A crank-driven yoke in a helium cryocooler moves up and down once a second, and this rod guides it from above.

All heights are from the crank axis. The yoke's top face moves between 12.5 and 37.5 mm. In it is an 8 mm socket, 10.5 mm deep, crossed by a 3 mm pin hole 5 mm below the face, parallel to the crank axis. The guide is a plastic bush with a 12.04 mm bore, from 43 to 70 mm. It should be filled by the rod over its full length at every point of the stroke. A groove 3 mm wide along its bore lets gas in and out of the space above the rod. Above the bush a 14 mm wide room ends in a roof at 97 mm.

If the motor stalls, the bush pushes sideways on the rod with 54 N, square to the crank axis. There is no oil, only clean helium at 4 to 40 °C, and the drive runs for 47 million strokes between services. Please plan for 300 a year.

Bush and roof leave only 1.5 mm of choice in the length, from 58 to 59.5 mm. At 57.5 mm the rod's end would be level with the top of the bush at the lowest point (12.5 + 57.5 = 70 mm), but that end has a 0.5 mm chamfer, which would leave the top 0.5 mm of the bush unfilled. So the rod is 58.5 mm long. At the lowest point its full diameter reaches 12.5 + 58.5 - 0.5 = 70.5 mm, 0.5 mm past the bush. At the highest its end reaches 96 mm, 1 mm short of the roof.

The rod is cut from hardened shafting, because it slides dry for 47 million strokes and a soft surface would score and then wear the bush. At 11.95 mm it has 0.09 mm of play.

The lower end is a tenon, 7.98 mm across and 10 mm long. It stops 0.5 mm above the socket's floor, so the shoulder seats on the yoke and sets the rod square. A 3 mm cross hole takes the pin.

With the yoke at its lowest, 54 N acts 49 mm from that hole. Ignoring the socket's support, that gives 54 × 49 / 46 = 58 MPa, which is little for this steel.

CAD program (build123d, mm):

```python
"""Upper rod; z = 0 is its shoulder, which sits on the yoke's top face, not the crank axis."""

from build123d import *

edge = 0.5
rod_d = 12
rod_play = 0.05
tenon_d = 8
tenon_l = 10
tenon_play = 0.02
yoke_pin_d = 3
yoke_pin_in = 5
upper_rod_l = 58.5  # keeps the end's chamfer above the bush at the lowest point


def step(d, z0, z1, mode=Mode.ADD):
    with Locations((0, 0, (z0 + z1) / 2)):
        Cylinder(d / 2, abs(z1 - z0), mode=mode)


def rim(d, z):
    return [e for e in edges().filter_by(GeomType.CIRCLE) if abs(e.radius - d / 2) < 1e-4 and abs(e.arc_center.Z - z) < 1e-4]


def top(z):
    return Locations((0, 0, z))


length = upper_rod_l

d = rod_d - rod_play
with BuildPart() as p:
    step(d, 0, length)
    step(tenon_d - tenon_play, -tenon_l, 0)
    chamfer(rim(d, 0) + rim(d, length) + rim(tenon_d - tenon_play, -tenon_l), edge)
    with top(-yoke_pin_in), Locations(Plane.YZ):
        Hole(yoke_pin_d / 2)

result = p.part
```
